- Stands between the foot plate and the lowest stage of a diffusion pump's jet stack. It gathers vapour from the boiler's outer zone and leads it up to a jet.
- Datum: the foot plate's shoulder, levels upward.
- Foot plate: a spigot of 85.5 mm diameter, 3 mm high.
- Stage above: a shoulder at 115, with a register of 89.2 mm bore reaching down to 108.
- Round the tube, the stage's inside is 106 mm wide down to level 62, then widens to 136 mm at level 40.
- Inside stands another tube, 60.3 mm in diameter.
- The jet's throat is 583 mm²; the way in must not throttle it.
- Boiling oil stands up to 11 mm below the datum, and splashes must stay out.
- Load: up to 800 N along the axis, from a hand-tightened tie rod (estimate).
- 230 °C, vacuum.
- 300 pieces a year.

Vapour must get in, and splashed oil must not. The openings therefore sit high: twelve holes of 12 mm, with their centres 59 mm below the top edge. Their lower edges are 50 mm above the foot plate, about 60 mm above the fullest oil level.

They add up to 12 × 113 = 1,357 mm², 2.3 times the jet's throat. At that height there is still about 12 mm of free space outside the tube, so the vapour reaches every hole. The bridges between holes are 11 mm wide.

The body is stock tube of 88.9 mm with a 1.5 mm wall, sawn square to 115 mm. It slips into the upper register with 0.15 mm of play and over the lower spigot with 0.2, so both ends are centred without fasteners.

Mild steel carries the 800 N easily and is cheaper than stainless. It is nickel plated against rust.

CAD program (OpenSCAD, mm):

```openscad
// Fractionating tube. z = 0 is its top edge, 115 mm above the foot plate's shoulder; the tube runs down from there.

$fn = 192;

TUBE_WALL = 1.5;
THIRD_Z = -372;
FOOT_Z = -485;
FRACTION_D = 88.9;
FRACTION_SEAT = 5;
// they feed the second jet
FRACTION_PORTS = 12;
FRACTION_PORT = 12;
FRACTION_PORT_Z = -59;
FOOT_T = 10;
FOOT_STEP = 3;
FRACTION_L = THIRD_Z - FRACTION_SEAT - (FOOT_Z - FOOT_T + FOOT_STEP);
eps = 0.01;

module tube(d, length, wall = TUBE_WALL) {
    translate([0, 0, -length])
        difference() {
            cylinder(d = d, h = length);
            translate([0, 0, -eps])
                cylinder(r = d / 2 - wall, h = length + 2 * eps);
        }
}

// Drills that run outward from the axis.
module radial(d, z, angles, start = 0) {
    for (a = angles)
        rotate([0, 0, a])
            translate([start, 0, z])
                rotate([0, 90, 0])
                    cylinder(d = d, h = 200);
}

function evenly(count) = [for (k = [0 : count - 1]) 360 * k / count];

difference() {
    tube(FRACTION_D, FRACTION_L);
    radial(FRACTION_PORT, FRACTION_PORT_Z, evenly(FRACTION_PORTS), start = FRACTION_D / 2 - 5);
}
```
